A small outrunner motor, 27 mm across, has to be fixed to the flat front of a plastic nacelle that is 41 mm wide and 32 mm high, with the motor's axis as the datum for everything here. The motor's foot has four M3 threads 4 mm deep, two at 8 mm and two at 9.5 mm from the axis on a cross, and its three leads leave 6.9 mm to one side and 6.9 mm below, with an 11.5 x 5.2 mm plug already fitted; the end of its turning shaft, 5.2 mm across, stands 0.6 mm out behind the foot. M3 x 5 screws go in from behind before the motor is put on the nacelle, where their heads lie in a 26 mm opening. Four 2.2 mm tapping screws go into the nacelle at 16 mm to each side and 5.5 mm above and below. One part must serve the left and right motors, whose leads both lie inboard, against 9 N of pull and 0.07 N·m, at 10,000 a year.

Everything here lies in one plane, so at 10,000 a year a blanked plate is enough: aluminium 5052-H32, with the holes and outline cut in one die, then tumbled and anodised black.

At 1.5 mm thick it leaves 3.5 mm of an M3 x 5 screw in the motor's 4 mm threads, so the screw doesn't bottom. The outline of 39.5 x 28 mm stays inside the nacelle's front.

For the right side the plate is turned over and the motor given a quarter turn. The 8 mm and 9.5 mm holes then change places, so each of the four is a 3.2 mm wide slot that covers both distances.

The leads' notch is 5.5 mm wide and open to the lower edge. They are laid in sideways with the plug on, which couldn't pass a hole of that size. About 2.5 mm of metal remains between the notch and the nearest slots. The motor's torque puts only about 1 N on each outer screw.

The model, in OpenSCAD:

```openscad
// Motor mount, drawn lying flat: the motor's axis is Z, and Y is up on the airplane.

$fn = 96;
eps = 0.01;

MOUNT_T = 1.5;
MOUNT_SCREWS = [for (x = [-16, 16], z = [-5.5, 5.5]) [x, z]];
MOTOR_SCREWS = [[-8, 0], [8, 0], [0, -9.5], [0, 9.5]];  // the 16 x 19 cross of a 22-series motor
MOTOR_LEAD = [-6.9, -6.9];  // where the leads leave the motor's foot
LEAD_NOTCH = 5.5;
MOUNT_SIZE = [39.5, 28];
MOUNT_CORNER = 7;
MOUNT_HOLES = [[[0, 0], 7], for (at = MOUNT_SCREWS) [at, 2.4]];
MOUNT_SLOTS = [
    for (dir = [[1, 0], [0, 1], [-1, 0], [0, -1]])
        [for (r = [MOTOR_SCREWS[1][0], MOTOR_SCREWS[3][1]]) dir * r]
];
MOUNT_SLOT = 3.2;

module rounded_rectangle(size, r) {
    offset(r = r)
        square([size[0] - 2 * r, size[1] - 2 * r], center = true);
}

module slot(start, end, width) {
    hull()
        for (at = [start, end])
            translate(at)
                circle(d = width);
}

linear_extrude(height = MOUNT_T)
    difference() {
        rounded_rectangle(MOUNT_SIZE, MOUNT_CORNER);
        for (hole = MOUNT_HOLES)
            translate(hole[0])
                circle(d = hole[1]);
        for (ends = MOUNT_SLOTS)
            slot(ends[0], ends[1], MOUNT_SLOT);
        // open to the edge, so that the leads are laid in with their plug on
        translate([MOTOR_LEAD[0], MOTOR_LEAD[1] + LEAD_NOTCH / 2 - MOUNT_SIZE[1] / 2])
            rounded_rectangle([LEAD_NOTCH, MOUNT_SIZE[1]], 2);
    }
```
